One micro servo both closes and opens a robot finger, by winding one line while it pays out another. Design the drum for it.

The servo ends in a brass hexagon, 6 mm across flats, 2.7 mm high, with an M2 thread in its end for an M2 x 5 screw. Full closing must pull in 21.4 mm of one line and let out at least 14.7 mm of the other, in about two thirds of a turn. Both lines are 0.6 mm thick and must be anchored in the drum. The next drum's axis is 17.9 mm away, the nearest guide post for other lines comes within 6.96 mm of this drum's axis, and there is 7 mm of height above the foot of the hexagon.

The servo gives 0.07 N m continuous and 0.23 N m at stall. The whole programme needs 200 a year.

The two strokes differ, so the drum has two cores. At 245° of turn, 21.4 mm of line needs a radius of 5 mm to the line's middle, hence a 9.4 mm core. The opening line runs on 6.8 mm and pays out 15.8 mm, about 1 mm more than needed. It goes slightly slack in a full fist. Partway it would fall short: with each of the finger's three joints at 25°, the closing line has come in 6.19 mm, so the drum has let out 6.19 × 3.7 / 5 = 4.58 mm, and the opening line needs 5.24 mm. It is therefore knotted with 0.7 mm of slack on the straight finger, so that it does not fight the closing line. With the drum back at its start, that slack leaves the finger up to 10° short of straight, summed over its three joints. To open it fully, the servo must turn back 0.7 / 3.7 = 0.19 rad, or 11°, past the start.

The order of the grooves is forced. The hexagon socket is 7.2 mm across its corners and would break through the 6.8 mm core, so the larger core surrounds the socket and the smaller one sits above it.

At stall the closing line pulls 0.23 / 0.005 = 46 N, which a PETG print carries. It is printed flat with the bore upright. The flanges overhang the cores by 3.1 mm and 1.8 mm, so both grooves are printed with support, which is picked out before the lines go in. The flanges are 13 mm across, well clear of the next drum but only 0.46 mm from the guide post, so they can't grow. The height is 5.3 mm. One 1.2 mm hole through both grooves takes the knots of both lines.

The part in CadQuery (millimetres):

```python
"""Spool, about its servo's axis; z = 0 is the underside of the servo's ears, 9.5 mm below the foot of the hexagon."""

import math
import cadquery as cq

PUSH = 0.1  # a side, round servos and spigots
RUN = 0.5  # between links that move
SPLINE_SCREW_HEAD_D = 4
SPLINE_SCREW_CLEAR = 2.4
SPLINE_GRIP = 2
MICRO_COLLAR = 9
SPLINE_TOP = 12.2
HEX_HUB = 6
SPLINE_HUB = MICRO_COLLAR + RUN  # where the driven piece begins
SPOOL_D = 13
SPOOL_CORES, SPOOL_GROOVES = (9.4, 6.8), (11, 13.2)  # flexor, extensor: the first cuts the corner of each joint, and so has the longer stroke


def hub_socket(body, above):
    """The pocket in which a micro servo's hexagon hub drives, and the hole for its screw."""
    pocket = (
        cq.Workplane("XY", origin=(0, 0, SPLINE_HUB))
        .transformed(rotate=(0, 0, 30))
        .polygon(6, 2 * (HEX_HUB + 2 * PUSH) / math.sqrt(3))
        .extrude(SPLINE_TOP - SPLINE_HUB)
    )
    return (
        body.cut(pocket)
        .faces(">Z")
        .workplane(origin=(0, 0, 0))
        .cboreHole(SPLINE_SCREW_CLEAR, SPLINE_SCREW_HEAD_D + 0.9, above)
    )


top = SPLINE_TOP + SPLINE_GRIP + 0.6
grooves = [p for core, z in zip(SPOOL_CORES, SPOOL_GROOVES) for p in ((SPOOL_D, z - 0.7), (core, z - 0.4), (core, z + 0.4), (SPOOL_D, z + 0.7))]
profile = [(SPOOL_D, SPLINE_HUB), *grooves, (SPOOL_D, top)]

spool = (
    cq.Workplane("XZ")
    .polyline([(0, SPLINE_HUB), *((d / 2, z) for d, z in profile), (0, top)])
    .close()
    .revolve(360, (0, 0, 0), (0, 1, 0))
    .faces(">Z")
    .workplane(origin=(SPOOL_CORES[0] / 2 + 0.2, 0, 0))
    .hole(1.2)  # both lines are knotted through here
)

result = hub_socket(spool, top - SPLINE_TOP - SPLINE_GRIP)
```
